Two hydraulic hoses in a cloth sleeve, 38 mm thick together, run along under the crane's boom and hang in a loop that moves as the boom extends. Something has to hold the bundle where the loop begins. That's your part.

The boom is a steel box tube 90 mm wide and 130 mm deep, with 6 mm walls and 12 mm corner radii. Measured from its axis, the bundle passes 75 mm to the left and 90 mm below, parallel to the boom. It must be able to slide and twist a little. The pull is small: the loop's weight and an occasional snag, say 100 N. It sits outdoors and gets painted with the boom. One per machine; 60 a year.

The bundle needs a ring held out from the boom and nothing more, so a flat plate set across the boom does it: 6 mm S355, laser-cut, the same thickness as the tube wall it is welded to.

The hole is 48 mm, which leaves 5 mm all round the sleeve, so the bundle can slide and twist. Its centre is 75 mm to the left and 90 mm below the boom's axis.

The plate's straight edge lies on the tube's left flank from 10 mm below the axis down to where the corner radius begins, 43 mm of weld on each face. Its outer edge slopes outward from the top, to pass round the hole. The outer corners have 32 mm radii, so no sharp point faces the loop. The sleeve rubs on the rims of the hole whenever the loop moves, and rims left square from the laser can wear through the cloth and into the hoses, which carry oil at 200 bar. So both rims are rounded to a 2 mm radius before the eye is painted. A snag along the boom pulls square to the plate. The hole's centre is 30 mm out from the flank and 37 mm below the weld's lower end, so 100 N acts 48 mm from that end and bends the plate there with 4.8 N·m. Across the 38 mm of plate from there to the sloping edge, that makes about 21 MPa, far below the 355 MPa at which S355 yields.

The part in build123d (millimetres):

```python
"""Hose eye."""

import math
from build123d import *

FRONT = Plane.YZ
COLUMN_WALL = 6
BOOM = (90, 130, 6)
LOOP_Y = 75
HOSE_EYE = (510, -90)
RIM_R = 2  # on both rims of the hole, where the sleeve rubs


def corner(before, at, after, r):
    """Where an arc of radius r leaves, halves and rejoins the corner at, and its centre."""
    a, b = (before - at).normalized(), (after - at).normalized()
    half = math.radians(a.get_angle(b)) / 2
    inward = (a + b).normalized()
    centre = at + inward * (r / math.sin(half))
    return at + a * (r / math.tan(half)), centre - inward * r, at + b * (r / math.tan(half)), centre


def outline(points):
    """A face through (x, y) corners; a third number rounds that corner."""
    spots = [Vector(*p[:2]) for p in points]
    runs = [corner(spots[k - 1], spots[k], spots[(k + 1) % len(spots)], p[2])[:3] if p[2:] else (spots[k],) for k, p in enumerate(points)]
    edges = []
    for run, following in zip(runs, runs[1:] + runs[:1]):
        if len(run) == 3:
            edges.append(Edge.make_three_point_arc(*run))
        if (following[0] - run[-1]).length > 1e-6:
            edges.append(Edge.make_line(run[-1], following[0]))
    face = Face(Wire(edges))
    return face if face.normal_at().Z > 0 else -face


def holes(d, points):
    with Locations(*points):
        Circle(d / 2, mode=Mode.SUBTRACT)


y, z, flank = LOOP_Y, HOSE_EYE[1], BOOM[0] / 2
with BuildPart() as part:
    with BuildSketch(FRONT):
        add(outline([(flank, -10), (flank, z - 35, 32), (y + 35, z - 35, 32), (y + 35, z + 25, 32), (flank + 10, -10, 5)]))
        holes(48, [(y, z)])
    extrude(amount=COLUMN_WALL / 2, both=True)
    fillet([e for e in part.edges().filter_by(GeomType.CIRCLE) if e.is_closed], RIM_R)

result = part.part
```
